Carries two welding-current brushes behind the end of a turning shaft, and comes out with them as one unit.

- Datum: the shaft's axis; x across, y up.
- Supports: four earthed stand-offs with M8 threads at (±105, ±65).
- Brushes, live at 350 A: they slide toward the shaft on four 8 mm grooved pins on radius 47, at 45, 135, 225 and 315°. The pins are held in this piece. A spring on each pushes back with 29 N.
- Two shoulder screws, 8 in diameter, slide through at (±47, 0) and keep the brushes from falling off; their heads are 13 wide.
- Cable stud: M10, live, at (0, -118), with washers 30 wide.
- A tube for hoses, 28 in diameter, is fixed here on the axis.
- Way in: a window 244 wide, from y = -155 to y = 95.
- Air at 40 °C, carbon dust. 60 a year.

The board separates live brushes from earthed stand-offs, so the board itself is the insulator: phenolic laminate, 10 mm thick, routed from sheet and drilled. The load is light, 4 × 29 = 116 N from the springs.

At 236 x 225 mm it passes through the window with 4 mm a side. It reaches from y = -140 to y = 85, lower than it is high, because the cable stud sits below the brushes. There the stud's washers keep 7 mm to the board's edge.

The four pin holes are reamed to 7.97 mm, so the grooved pins bite along the full 10 mm; a small lead-in starts them. The shoulder screws get 9 mm holes and slide freely, while their 13 mm heads cannot pass. Stand-off screws also have 9 mm holes, which lets the board be set to the shaft. The centre hole is 28.2 mm, leaving 0.1 mm a side for glue round the hose tube.

CAD program (FreeCAD, mm):

```python
"""Brush board."""

import math
import FreeCAD as App
import Part
from FreeCAD import Vector


def polar(r, angles):
    return [(r * math.cos(math.radians(a)), r * math.sin(math.radians(a))) for a in angles]


def grid(xs, ys):
    return [(x, y) for y in ys for x in xs]


def corners(x, y, up=0):
    return grid((-x, x), (up - y, up + y))


CLEAR = {3: 3.4, 4: 4.5, 5: 5.5, 6: 6.6, 8: 9, 10: 11, 12: 13.5}  # ISO 273 medium
LEAD = 0.5  # lead-in of dowel holes and small seats
BRUSH_PIN = 8
BRUSH_PIN_R = 47
BRUSH_PINS = polar(BRUSH_PIN_R, (45, 315, 135, 225))
KEEPERS = polar(BRUSH_PIN_R, (0, 180))
LINE_TUBE_D = 28
BOARD, BOARD_Y, BOARD_T, BOARD_WAY = (236, 225, 12), -27.5, 10, LINE_TUBE_D + 0.2
BOARD_PIN = BRUSH_PIN - 0.03
PILLARS = corners(105, 65)
STUD_AT = (0, -118)


def holes(points, z, d, depth):
    """Holes that go down from the height z, or up if the depth is negative."""
    return [Part.makeCylinder(d / 2, abs(depth), Vector(x, y, min(z, z - depth))) for x, y in points]


def lead_ins(points, z, d, size=LEAD, below=False):
    axis = Vector(0, 0, 1 if below else -1)
    return [Part.makeCone(d / 2 + size, d / 2, size, Vector(x, y, z), axis) for x, y in points]


CENTRE = [(0, 0)]

width, height, radius = BOARD
board = Part.makeBox(width, height, BOARD_T, Vector(-width / 2, BOARD_Y - height / 2, 0))
board = board.makeFillet(radius, [e for e in board.Edges if e.BoundBox.ZLength > BOARD_T / 2])
board = board.cut(
    holes(CENTRE, BOARD_T, BOARD_WAY, BOARD_T)
    + holes(PILLARS + KEEPERS, BOARD_T, CLEAR[8], BOARD_T)
    + holes([STUD_AT], BOARD_T, CLEAR[10], BOARD_T)
    + holes(BRUSH_PINS, BOARD_T, BOARD_PIN, BOARD_T)
)
board = board.cut(lead_ins(BRUSH_PINS, 0, BOARD_PIN, below=True))

result = board.removeSplitter()
Part.show(result)
```
